An optical module slides into a sheet-metal port on a server card; this part closes the port's underside and carries the module. Sizes in mm, x from the board's front edge, y from the port's middle, heights from the board.

- Upper face at 0.6, from the port's mouth at x -5 to just short of a connector at x 40.1.
- Port side walls: 0.3 thick, 19.25 over their outsides. They rest on this part from x -5 to 3.9; behind that their edges are at 0.95.
- Wall legs 2.0 wide go down to the board at x 11, 19.5, 28 and 36.5, y ±9.475.
- A folded shield strip grips the front edge and fits 0.3 sheet.
- A cooler presses the module down with up to 14 N.
- It must join the walls permanently and conduct to them.
- Quantity: 100,000 a year.

Sheet of 0.3 mm suits the shield strip and leaves 0.3 mm of air over the board. Half-hard 304 stainless resists the sliding module and can be laser-spotted to the walls without a coating in the way. A progressive die makes it.

From x 4.5 to 39.7 both edges turn up into lips that hug the outside of the walls and give the weld spots a flat face. They hold the plate like a beam 19.55 mm wide: 14 N spread over it gives 14 x 19.55 / 8 = 34 N·mm, or about 65 MPa, and a sag of about 0.1 mm.

In front of the lips the plate is flat and as wide as the port, so the walls stand on it. A 0.6 mm relief on each side separates this flat from the bends. Eight windows, 2.6 mm long, let the 2.0 mm legs through with 0.3 mm at each end.

CAD program (CadQuery, mm):

```python
"""Cage floor. Heights count from its underside, which lies 0.3 above the board."""

import cadquery as cq

PORT_W = 18.65
CAGE_T = 0.3
MOUTH_X = -5
CAGE_W = PORT_W + 2 * CAGE_T
BACK_W = 17.8
PIN_XS = [11 + 8.5 * k for k in range(5)]
FLOOR_LIP, FLOOR_LIP_H, FLOOR_RELIEF, PIN_WINDOW = (4.5, 39.7), 2.2, 0.6, (2.6, 1.2)
ON = (True, True, False)
AHEAD = (False, True, False)


def trough(width, z, r):
    """A block the length of the lips, from z up to their top, with its lower long edges rounded."""
    return (
        cq.Workplane("XY", origin=(FLOOR_LIP[0], 0, z))
        .box(FLOOR_LIP[1] - FLOOR_LIP[0], width, FLOOR_LIP_H - z, centered=AHEAD)
        .edges("|X and <Z")
        .fillet(r)
    )


# Folded sheet with a lip up each side
floor = trough(CAGE_W + 2 * CAGE_T, 0, 2 * CAGE_T).cut(trough(CAGE_W, CAGE_T, CAGE_T))

# Flat tongue out to the mouth, relieved next to the lips
mouth = cq.Workplane("XY", origin=(MOUTH_X, 0, 0))
floor = floor.union(
    mouth.box(FLOOR_LIP[0] - FLOOR_RELIEF - MOUTH_X, CAGE_W, CAGE_T, centered=AHEAD)
).union(
    mouth.box(FLOOR_LIP[0] - MOUTH_X, BACK_W, CAGE_T, centered=AHEAD)
)

# Pin windows
windows = (
    cq.Workplane("XY")
    .pushPoints([(x, s * CAGE_W / 2) for x in PIN_XS[:-1] for s in (-1, 1)])
    .box(PIN_WINDOW[0], CAGE_W - BACK_W, PIN_WINDOW[1], centered=ON)
)

result = floor.cut(windows)
```
